Design the top half of a small quadcopter's body, 200,000 a year. Datum: z up from the floor, x = y = 0 midway between the motors, nose toward -y.

It meets the lower half at z = 20 mm and shares its outline there: a body 61 x 23 mm and four diagonal arms with round ends 13.6 mm across. Motors, 7 mm across, stand at x, y = ±33 with front faces at z = 22.6. Each has a 1 mm shaft, pushes up with 0.24 N and must not turn. On the shaft a propeller's hub, 3 mm across, turns from z = 24.6 up, with its blades above z = 30. Round each motor's outboard side, over 130 degrees, a lip of 4.65 to 5.55 mm radius rises to z = 21.

The lower half passes 1.4 x 4 mm screws on each diagonal, 22.5 and 40.4 mm out, with seats at z = 19 and 18. Lamp flanges 30 mm out, tops at z = 20, must stay down. The nose holds a camera face (the bezel) 15.6 mm wide, up to z = 23.2. Its ears are 17.8 mm wide over both, from y = -26.2 to -25.2 and up to z = 21, and the lens holder behind it is 8 mm wide. Wires inside reach z = 24.5. A pressure sensor needs outside air.

The shell is a lid that also takes the motors' thrust. I mould it in ABS with 1.1 mm walls and part it at z = 20, so that everything inside draws straight down.

Each arm's end has a socket 3 mm deep. Its bore is 7.1 mm, and four crush ribs stand in to 6.8 mm, so they centre the can and stop it turning while the roof at z = 22.6 carries the push. At the rim the socket is 4.5 mm in radius, which passes inside the lip. A 2.4 mm hole clears the shaft.

Bosses 3.1 mm across with 1.1 mm pilots reach down to the screw seats, so the screws clamp boss on seat. Small posts end 0.15 mm above the lamps' flanges. The nose opening has 0.1 mm of play round the camera face, and ribs before and behind its ears hold it with 0.15 mm of play each way. Two 1 mm holes beside the body let in air for the sensor.

The part in FreeCAD (millimetres):

```python
"""Upper shell."""

import math
import FreeCAD as App
import Part
from FreeCAD import Vector

SPACING = 66
REACH = SPACING / math.sqrt(2)  # centre to rotor axis
SEAM = 20  # where the shells part
WALL, TOP_WALL, RIB = 1, 1.1, 0.9  # the upper shell takes the motors' thrust
DRAFT = 0.7
FUSELAGE = [(-30, 8.9, 6.5, 4.4), (-24, 10.6, 6.7, 5.6), (-18, 11.2, 6.2, 6.3), (-12, 11.4, 5.9, 6.7), (-6, 11.4, 5.7, 6.9), (0, 11.4, 5.7, 7),
            (6, 11.4, 5.7, 6.9), (12, 11.4, 5.7, 6.7), (18, 11.2, 5.7, 6.2), (24, 10.3, 5.9, 5.4), (31, 7.6, 4.9, 3.7)]
NOSE, TAIL = FUSELAGE[0][0], FUSELAGE[-1][0]
FULL_ABOVE, FULL_BELOW = 2.8, 3.6  # how square the sections are; 2 is an ellipse
NOSE_R, TAIL_R = 0.5, 2.8
VENT_D, VENTS = 1, [(11.6, 1.5), (11.6, 5.5)]
ARM_ROOT, ARM_TIP = 4.8, 3  # half widths at the centre and at the rotor axis
ARM_UP, ARM_DOWN, ARM_R = 3.7, 3.2, 2.8
WAIST_R, NECK_R, BLEND_R = 18.5, 6, 3
POD_R = 6.8
POD_ROOF = SEAM + ARM_UP - TOP_WALL
ARM_BOTTOM = SEAM - ARM_DOWN
ARM_FLOOR = ARM_BOTTOM + WALL
BUMP_IN, BUMP_R, BUMP_TOP = 4.5, 2.6, 25.8
SHAFT_HOLE, BUMP_CORE_IN, BUMP_CORE_D = 2.4, 3.9, 1.8
MOTOR_D = 7
MOTOR_PRESS = 0.2
SOCKET_PLAY = 0.1
CRUSH_R, CRUSH_RIBS = 0.3, 4
SOCKET_BOTTOM = SEAM - 0.4
BEZEL_OVAL = (7.8, 5.2, 3.2)
BEZEL_PLAY = 0.1
BEZEL_BACK = -25.2
EAR_T = 1
HOLDER = 8
PILOT_D = 1.1
BOSS_D = 3.1
POD_SCREW_IN, POD_SEAT, ROOT_SCREW_R, ROOT_SEAT = 6.25, ARM_FLOOR + 0.2, 22.5, 18
LAMP_R = 30
LAMP_SEAT = ROOT_SEAT + WALL
LAMP_FLANGE = 1


def round_arms(shape, radius=0, z=0):
    """One copy of the shape on each arm, with +x outboard."""
    placed = shape.translated(Vector(radius, 0, z))
    return [placed.rotated(Vector(0, 0, 0), Vector(0, 0, 1), angle) for angle in (45, 135, 225, 315)]


def drafted_pin(radius, height, draft):
    """A round pin from z = 0 up, narrower at the top if the draft is positive."""
    return Part.makeCone(radius, radius - height * math.tan(math.radians(draft)), height)


def drafted_box(length, width, height):
    """A box centred on the z axis, from z = 0 up, that widens by the draft."""
    outlines = []
    for z in (0, height):
        grow = z * math.tan(math.radians(DRAFT))
        x, y = length / 2 + grow, width / 2 + grow
        outlines.append(Part.makePolygon([Vector(-x, -y, z), Vector(x, -y, z), Vector(x, y, z), Vector(-x, y, z), Vector(-x, -y, z)]))
    return Part.makeLoft(outlines, True, True)


def new_edges(a, b, combined):
    """The edges of the combined shape along which the surfaces of a and b meet."""
    surfaces = [Part.Compound(shape.Faces) for shape in (a, b)]
    edges = []
    for e in combined.Edges:
        middle = Part.Vertex(e.valueAt((e.FirstParameter + e.LastParameter) / 2))
        if all(surface.distToShape(middle)[0] < 0.01 for surface in surfaces):
            edges.append(e)
    return edges


def spline(points, start, end):
    """A cubic spline through the points, one unit of parameter apart, with these derivatives at its ends."""
    last = len(points) - 1
    poles = [points[0], points[0] + start * (1 / 3)] + points[1:-1] + [points[-1] - end * (1 / 3), points[-1]]
    for _ in range(60):  # settles the inner poles until the curve meets every point
        for k in range(1, last):
            before = 1 / 4 if k == 1 else 1 / 6
            after = 1 / 4 if k == last - 1 else 1 / 6
            poles[k + 1] = (points[k] - poles[k] * before - poles[k + 2] * after) * (1 / (1 - before - after))
    curve = Part.BSplineCurve()
    curve.buildFromPolesMultsKnots(poles, [4] + [1] * (last - 1) + [4], [float(k) for k in range(last + 1)], False, 3)
    return curve.toShape()


def oval(y, half, low, high):
    """A section of the fuselage, widest at the seam."""
    points, count = [], 12
    for k in range(count + 1):
        side, rise = math.sin(math.pi * k / count), -math.cos(math.pi * k / count)
        n, tall = (FULL_ABOVE, high) if rise > 0 else (FULL_BELOW, low)
        r = (abs(side) ** n + abs(rise) ** n) ** (-1 / n)
        points.append((half * r * side, SEAM + tall * r * rise))
    step = half * math.pi / count
    return Part.Wire([spline([Vector(way * x, y, z) for x, z in points], Vector(way * step, 0, 0), Vector(-way * step, 0, 0))
                      for way in (1, -1)])


def skin(inset=0):
    """Fuselage, arms and pods as one blended body; with an inset, the room inside it."""
    fuselage = Part.makeLoft([oval(y, half - inset, low - inset, high - inset) for y, half, low, high in FUSELAGE], True, False, False, 8)
    if inset:
        fuselage = fuselage.common(Part.makeBox(60, TAIL - NOSE - 2 * inset, 60, Vector(-30, NOSE + inset, SEAM - 30)))
    else:
        fuselage = fuselage.makeFillet(NOSE_R, [e for e in fuselage.Edges if abs(e.CenterOfMass.y - NOSE) < 0.001])
    fuselage = fuselage.makeFillet(TAIL_R - inset, [e for e in fuselage.Edges if abs(e.CenterOfMass.y - TAIL + inset) < 0.001])

    # One arm with its pod, from waist to waist
    root, tip, pod = ARM_ROOT - inset, ARM_TIP - inset, POD_R - inset
    bottom, top = ARM_BOTTOM + inset, SEAM + ARM_UP - inset
    slope = (root - tip) / REACH
    waist = root / (1 + slope)
    back = (math.sqrt(pod ** 2 * (1 + slope ** 2) - tip ** 2) - slope * tip) / (1 + slope ** 2)  # pod centre to neck
    neck_x, neck_y = REACH - back, tip + slope * back
    arm = Part.Wire([
        Part.makeLine(Vector(waist, -waist, bottom), Vector(neck_x, -neck_y, bottom)),
        Part.Arc(Vector(neck_x, -neck_y, bottom), Vector(REACH + pod, 0, bottom), Vector(neck_x, neck_y, bottom)).toShape(),
        Part.makeLine(Vector(neck_x, neck_y, bottom), Vector(waist, waist, bottom)),
    ])
    plan = Part.Face(Part.Wire([e for wire in round_arms(arm) for e in wire.OrderedEdges]))
    cross = plan.extrude(Vector(0, 0, top - bottom))
    middle = (bottom + top) / 2
    cross = cross.makeFillet(NECK_R + inset, [e for e in cross.Edges if abs(e.CenterOfMass.z - middle) < 0.01
                                              and REACH - POD_R < math.hypot(e.CenterOfMass.x, e.CenterOfMass.y) < REACH - ARM_TIP])
    cross = cross.makeFillet(WAIST_R + inset, [e for e in cross.Edges if abs(e.CenterOfMass.z - middle) < 0.01
                                               and abs(e.CenterOfMass.y) < 0.01])
    rims = [e for e in cross.Edges if min(abs(e.CenterOfMass.z - bottom), abs(e.CenterOfMass.z - top)) < 0.01]
    cross = cross.makeFillet(ARM_R - inset, rims)

    body = fuselage.fuse(cross)
    return body.makeFillet(BLEND_R + inset / 2, new_edges(fuselage, cross, body))


def ribbed_socket(d, press, depth):
    """The bore for a motor's can, from z = 0 up, with V-shaped crush ribs and a lead-in."""
    tip, half = (d - press) / 2, CRUSH_R * math.sqrt(3) / 2
    outline = Part.makePolygon([Vector(tip, 0, 0), Vector(tip + 1.5 * CRUSH_R, -half, 0), Vector(tip + 1.5 * CRUSH_R, half, 0), Vector(tip, 0, 0)])
    rib = Part.Face(outline).extrude(Vector(0, 0, depth))
    bore = Part.makeCylinder((d + SOCKET_PLAY) / 2, depth)
    bore = bore.cut([rib.rotated(Vector(0, 0, 0), Vector(0, 0, 1), k * 360 / CRUSH_RIBS) for k in range(CRUSH_RIBS)])
    bore = bore.fuse(Part.makeCone((d + SOCKET_PLAY) / 2 + 0.2, (d - press) / 2 - 0.05, 0.9))
    return bore.rotated(Vector(0, 0, 0), Vector(0, 0, 1), 180 / CRUSH_RIBS)


def socket_outline(z):
    """The outside of a motor socket and its screw boss at a height above their bottom."""
    grow = z * math.tan(math.radians(DRAFT))
    socket = MOTOR_D / 2 + WALL + grow
    slot = (BUMP_CORE_D + 2 * RIB + 0.1) / 2 + grow
    x = -math.sqrt(socket ** 2 - slot ** 2)
    return Part.Wire([
        Part.Arc(Vector(x, -slot, z), Vector(socket, 0, z), Vector(x, slot, z)).toShape(),
        Part.makeLine(Vector(x, slot, z), Vector(-POD_SCREW_IN, slot, z)),
        Part.Arc(Vector(-POD_SCREW_IN, slot, z), Vector(-POD_SCREW_IN - slot, 0, z), Vector(-POD_SCREW_IN, -slot, z)).toShape(),
        Part.makeLine(Vector(-POD_SCREW_IN, -slot, z), Vector(x, -slot, z)),
    ])


def bezel_ribs():
    """The ribs before and behind the bezel's ears."""
    rib = drafted_box(8, WALL, 8)
    ribs = []
    for x, y in ((BEZEL_OVAL[0] + 0.25, BEZEL_BACK - EAR_T - 0.15 - WALL / 2), (HOLDER / 2 + 0.25, BEZEL_BACK + 0.15 + WALL / 2)):
        ribs += [rib.translated(Vector(x + 4, y, SEAM)), rib.translated(Vector(-x - 4, y, SEAM))]
    return ribs


def nose_opening(length=3):
    outline = oval(NOSE + WALL + 0.3, *(size + BEZEL_PLAY for size in BEZEL_OVAL))
    return Part.Face(outline).extrude(Vector(0, -length, 0))


body = skin()
bump_height = BUMP_TOP - POD_ROOF + 0.4
bump = drafted_pin(BUMP_R, bump_height, 3)
bump = bump.makeFillet(1.2, [e for e in bump.Edges if abs(e.CenterOfMass.z - bump_height) < 0.01])
bumps = Part.Compound(round_arms(bump, REACH - BUMP_IN, POD_ROOF - 0.4))
shell = body.fuse(bumps.Solids)
shell = shell.makeFillet(0.6, new_edges(body, bumps, shell))

above = Part.makeBox(120, 120, 30, Vector(-60, -60, SEAM))
room = skin(TOP_WALL).common(above).cut(bezel_ribs())
shell = shell.common(above).cut(room)
shell = shell.cut(nose_opening())

# Motor sockets and screw bosses
socket = Part.makeLoft([socket_outline(0), socket_outline(POD_ROOF + 0.2 - SOCKET_BOTTOM)], True, True)
shell = shell.fuse(round_arms(socket, REACH, SOCKET_BOTTOM))
for radius, bottom, depth in ((REACH - POD_SCREW_IN, POD_SEAT, 4.7), (ROOT_SCREW_R, ROOT_SEAT + WALL, 3.8)):
    boss = drafted_pin(BOSS_D / 2, POD_ROOF + 0.3 - bottom, -DRAFT)
    shell = shell.fuse(round_arms(boss, radius, bottom))
    pilot = drafted_pin(PILOT_D / 2, depth, DRAFT)
    shell = shell.cut(round_arms(pilot, radius, bottom))
bore = ribbed_socket(MOTOR_D, MOTOR_PRESS, POD_ROOF - SOCKET_BOTTOM)
shell = shell.cut(round_arms(bore, REACH, SOCKET_BOTTOM))
core = drafted_pin(BUMP_CORE_D / 2, BUMP_TOP - TOP_WALL - SOCKET_BOTTOM, DRAFT)  # cores the bumps
shell = shell.cut(round_arms(core, REACH - BUMP_CORE_IN, SOCKET_BOTTOM))

# Posts that keep the lamps down in their seats
post = drafted_box(2, RIB, POD_ROOF - LAMP_SEAT - LAMP_FLANGE)
shell = shell.fuse(round_arms(post, LAMP_R, LAMP_SEAT + LAMP_FLANGE + 0.15))

# Holes for the shafts, and the barometer's vents
holes = round_arms(Part.makeCylinder(SHAFT_HOLE / 2, 6), REACH, SEAM + 1)
holes += [Part.makeCylinder(VENT_D / 2, 6, Vector(x, y, SEAM + 1)) for x, y in VENTS]
shell = shell.cut(holes)

result = shell
Part.show(result)
```
